This is the liquid tank of a spray drone: 10 litres of pesticide or fertiliser, vented, carried between the legs with a 4.3 kg battery on top.

Datum: the centre line, at the height of the fixing ledges. Four M6 bolts pass up through the ledges at 149 mm either side and 64 mm fore and aft, each in a 9 mm metal spacer 28 mm long. The legs leave 340 mm of width at that height. The filler neck's seat is 232 mm forward and 64 mm up, leaning 6 degrees forward, with a 103 mm opening. The outlet's seat is 120 mm forward and 94 mm down, with a 34 mm opening. The battery's plate, 172 mm wide, lies 54 mm up, and two 20 mm straps pass under it.

Eleven threaded inserts, 7 x 11 mm, carry plate, pump, hose tee and an accessory at the front. None may leak. The plate's two are on the centre line, 108 mm forward and 110 mm aft. The outlet's seat falls 6 degrees forward. Along its plane, the pump's four stand 66 x 44 mm apart about a point 195 mm behind the outlet, and the tee's is 42 mm behind the outlet and 34 mm to the right, seen from the front. The accessory's four stand 64 x 28 mm apart about a point 287 mm forward and 19.5 mm up, on a face that looks forward and 33 degrees down. 3,000 a year.

One hollow piece without seams is the safest way to hold pesticide. HDPE resists it, and rotational moulding suits about 12 tanks a working day. The wall is 3 mm, and edges are well rounded so that the powder covers them evenly. It holds 11.3 litres to the brim.

The top is sunk for the battery plate, with two grooves 3.5 mm deep that let the straps pass below it. The flanks step in above the ledges to make room for the fixings.

HDPE creeps under a bolt, so each ledge has a moulded tube right through it, in which the metal spacer takes the preload. The inserts go into blind pockets with the wall closed behind them, so no thread reaches the liquid.

The keel's floor falls 6 degrees forward, and the outlet sits near its low end. Both openings are cut after moulding, in flat seats that take welded necks.

The model, in FreeCAD:

```python
"""Tank. z = 0 is the ground, 234 mm below the brief's datum; the front points to -y."""

import math
import FreeCAD as App
import Part
from FreeCAD import Vector

CORNERS = ((1, 1), (-1, 1), (-1, -1), (1, -1))
LEG_Y = 64
TANK_WALL = 3
PLATE_Z = 288
LEDGE_TOP, TANK_BELT, LEDGE_UNDER = 234, 223, 206
TANK_BOLTS = [(149 * i, LEG_Y * j) for i, j in CORNERS]
PLATE_SCREW_Y = -108
KNOB_Y = 110
STRAP_ROWS = (-82, -16, 50)
PUMP_Y = 195
PUMP_SCREWS = [(33 * i, PUMP_Y + 22 * j) for i, j in CORNERS]
TEE_AT = (34, 42)
RADAR_NUTS = [(32 * i, 14 * j) for i, j in CORNERS]
NUT_D, NUT_L, NUT_GRIP = 7, 11, 0.08  # knurled inserts, pressed hot into blind pockets after moulding
FILLER_AT, FILLER_LEAN = (0, -232, 298), 6
NECK_HOLE = 103.1
OUTLET_HOLE = 34
SPACER_D = 9
OUTLET_AT = (0, -120, 140)
X = Vector(1, 0, 0)
Z = Vector(0, 0, 1)
FILLER = App.Placement(Vector(FILLER_AT), App.Rotation(X, FILLER_LEAN))
OUTLET = App.Placement(Vector(OUTLET_AT), App.Rotation(X, FILLER_LEAN))
TANK_HULL = (
    ((0, 0, 306), (100, 0, 306), (0, 100, 306)),
    ((124, 0, 306), (124, 100, 306), (167, 0, 225)),
    ((122, -137, 306), (167, -102, 225), (148, -166, 232)),
    ((122, -137, 312), (148, -166, 232), (100, -219, 232)),
    ((122, -137, 306), (70, -158, 306), (70, -215, 272)),
    ((0, -156, 306), (50, -156, 306), (0, -215, 272)),
    ((165, 0, 225), (165, 100, 225), (162, 0, 200)),
    ((165, 0, 204), (165, -100, 202), (70, 0, 182)),
    ((165, -102, 210), (148, -166, 226), (125, -130, 180)),
    ((148, -166, 226), (100, -219, 226), (70, -150, 172)),
    ((0, -232, 300), (50, -232, 300), (0, -232, 200)),
    ((0, -232, 222), (50, -232, 222), (0, -160, 167)),
    ((0, -170, 174), (50, -170, 174), (0, 110, 198)),
    ((0, 122, 288), (50, 122, 288), (0, 142, 222)),
    ((124, 82, 306), (95, 122, 292), (167, 100, 225)),
    ((0, 142, 220), (50, 142, 220), (0, 124, 192)),
    ((165, 100, 215), (118, 142, 218), (125, 105, 185)))
TANK_KEEL = (
    tuple(FILLER.multVec(Vector(x, y, 0)) for x, y in ((0, 0), (50, 0), (0, -50))),
    ((0, -150, 302), (50, -150, 302), FILLER.multVec(Vector(0, 61, 0))),
    ((0, -150, 302), (50, -150, 302), (0, 110, 230)),
    ((69, -232, 298), (69, -132, 298), (78, -232, 232)),
    ((0, -300, 291), (50, -300, 291), (0, -302, 275)),
    ((70, -258, 296), (30, -301, 291), (62, -300, 274)),
    ((0, -302, 277), (50, -302, 277), (0, -272, 230)),
    ((62, -300, 274), (54, -272, 230), (78, -232, 232)),
    ((0, -272, 230), (50, -272, 230), (0, -148, 139)),
    ((78, -232, 232), (78, -132, 232), (58, -232, 140)),
    tuple(OUTLET.multVec(Vector(x, y, 0)) for x, y in ((0, 0), (50, 0), (0, 200))),
    ((0, 112, 172), (50, 112, 172), (0, 126, 215)))
TANK_WAIST = (  # the recess in each flank
    ((100, 0, 254), (200, 0, 250), (100, 30, 254)),
    ((126, 0, 254), (126, 30, 254), (114, 0, 306)),
    *(((120, 20 * s, 254), (160, 32 * s, 254), (120, 36 * s, 306)) for s in (1, -1)),
    ((200, 0, 254), (200, 30, 254), (200, 0, 330)),
    ((120, 0, 330), (200, 0, 330), (200, -30, 330)))


def outline(points):
    """A face through corners (x, z) or (x, z, radius)."""
    corners, ends = [Vector(p[0], 0, p[1]) for p in points], []
    for k, (c, p) in enumerate(zip(corners, points)):
        r = p[2] if len(p) > 2 else 0
        if not r:
            ends.append((c,))
            continue
        a = (corners[k - 1] - c).normalize()
        b = (corners[(k + 1) % len(corners)] - c).normalize()
        half = a.getAngle(b) / 2
        ends.append((c + a * (r / math.tan(half)),
                     c + (a + b).normalize() * (r / math.sin(half) - r),
                     c + b * (r / math.tan(half))))
    edges = []
    for last, this in zip(ends[-1:] + ends, ends):
        if (last[-1] - this[0]).Length > 1e-6:
            edges.append(Part.LineSegment(last[-1], this[0]).toShape())
        if len(this) > 1:
            edges.append(Part.Arc(*this).toShape())
    return Part.Face(Part.Wire(edges))


def spun(points):
    """A body of revolution through corners (radius, height)."""
    return outline(points).revolve(Vector(0, 0, 0), Z, 360)


def lump(facets, radius, less=0, mirrored=True):
    """A faceted body with all edges rounded, less a wall all round."""
    facets = [[Vector(s * x, y, z) for x, y, z in f] for f in facets for s in ((1, -1) if mirrored else (1,))]
    middle = sum((p for f in facets for p in f), Vector(0, 0, 0)) * (1 / (3 * len(facets)))
    core, done = Part.makeBox(900, 900, 900, middle - Vector(450, 450, 450)), []
    for a, b, c in facets:
        out = (b - a).cross(c - a).normalize()
        out = out * math.copysign(1, out.dot(a - middle))
        if all((out - other).Length > 1e-6 for other in done):
            core = core.cut(Part.makeCylinder(2000, 2000, a - out * radius, out))
            done.append(out)
    return core.Solids[0].makeOffsetShape(radius - less, 1e-4, inter=True)


def hollow(x0, x1, y0, y1, floor, lean, radius, wall):
    """A recess from above with leaning sides and round corners, larger by the wall."""
    x0, x1, y0, y1, z = x0 + radius, x1 - radius, y0 + radius, y1 - radius, floor + radius
    out = 100 * math.tan(math.radians(lean))
    # a wedge tapers along its y, so its x, y, z are turned to y, z, x
    core = Part.makeWedge(y0, z, x0, x0 - out, y0 - out, y1, z + 100, x1, x1 + out, y1 + out)
    core = core.rotated(Vector(0, 0, 0), Vector(1, 1, 1), 120)
    return core.makeOffsetShape(radius + wall, 1e-4, inter=True)


def creases(part):
    """Edges where the faces don't run into each other smoothly."""
    found = []
    for e in part.Edges:
        if e.Degenerated or e.Length <= 1e-3:
            continue
        faces = part.ancestorsOfType(e, Part.Face)
        if len(faces) != 2:
            continue
        p = e.valueAt(e.getParameterByLength(e.Length / 2))
        a, b = [f.normalAt(*f.Surface.parameter(p)) for f in faces]
        if math.degrees(a.getAngle(b)) > 1:
            found.append(e)
    return found


def blended(skin, radius):
    return skin.makeFillet(radius, creases(skin))


def both_sides(shape):
    return [shape.rotated(Vector(0, 0, 0), Z, a) for a in (0, 180)]


def tank_skin(wall):
    """The tank's outside, or with a wall the room inside it."""
    skin = blended(lump(TANK_HULL, 9, wall).fuse(lump(TANK_KEEL, 9, wall)), 4 + wall)
    skin = blended(skin.cut(hollow(-93, 93, -123, 200, PLATE_Z, 22, 5, wall)), 5 - wall)
    skin = blended(skin.cut(both_sides(hollow(137, 220, -82, 82, LEDGE_TOP, 8, 4, wall))), 4.5 - wall)
    skin = blended(skin.cut(both_sides(lump(TANK_WAIST, 5, -wall, False))), 4.5 - wall)
    grooves = [hollow(-83, 83, y - 15, y + 15, PLATE_Z - 3.5, 35, 3, wall) for y in STRAP_ROWS[::2]]
    return skin.cut(grooves)


def bolt_passage(x, y, wall):
    """A moulded tube through the ledge, for the spacer that takes the bolt's preload, with a seat for the washer under it"""
    r = SPACER_D / 2 + 0.4
    return spun(((0, LEDGE_UNDER - 20), (17 + wall, LEDGE_UNDER - 20), (10.5 + 0.75 * wall, LEDGE_UNDER + wall, 1.5 + wall), (r + 1.3 + 0.9 * wall, LEDGE_UNDER + wall),
                 (r + wall, TANK_BELT), (r + 1.5 + wall, LEDGE_TOP + 1), (0, LEDGE_TOP + 1))).translated(Vector(x, y, 0))


def spot(x, y, z=0, turn=0):
    return App.Placement(Vector(x, y, z), App.Rotation(X, turn))


CHIN_TOP, CHIN_LOW = Vector(TANK_KEEL[6][0]), Vector(TANK_KEEL[6][2])
CHIN = App.Placement((CHIN_TOP + CHIN_LOW) * 0.5, App.Rotation(Vector(0, 1, 0), CHIN_TOP - CHIN_LOW))
PLATE_NUT = spot(0, PLATE_SCREW_Y, PLATE_Z)
TANK_NUTS = [spot(0, KNOB_Y, PLATE_Z), *(OUTLET * spot(x, y, 0, 180) for x, y in (*PUMP_SCREWS, TEE_AT)), *(CHIN * spot(x, y) for x, y in RADAR_NUTS)]


def nut_room(wall):
    """The pocket that a core pin leaves for an insert; the wall closes behind it."""
    r = (NUT_D - NUT_GRIP) / 2 + wall
    return spun(((0, 1), (r, 1), (r, -NUT_L - wall, wall), (0, -NUT_L - wall)))


def tank_form(wall):
    """The skin with its bolt passages and the places of its inserts."""
    form = tank_skin(wall)
    form = form.cut([bolt_passage(x, y, wall) for x, y in TANK_BOLTS])
    return form.cut([nut_room(wall).transformed(at.toMatrix()) for at in (PLATE_NUT, *TANK_NUTS)])


neck = Part.makeCylinder(NECK_HOLE / 2, 10, Z * -5).transformed(FILLER.toMatrix())
outlet = Part.makeCylinder(OUTLET_HOLE / 2, 10, Z * -5).transformed(OUTLET.toMatrix())
tank = tank_form(0).cut(tank_form(TANK_WALL).fuse([neck, outlet]))

result = tank.removeSplitter()
Part.show(result)
```
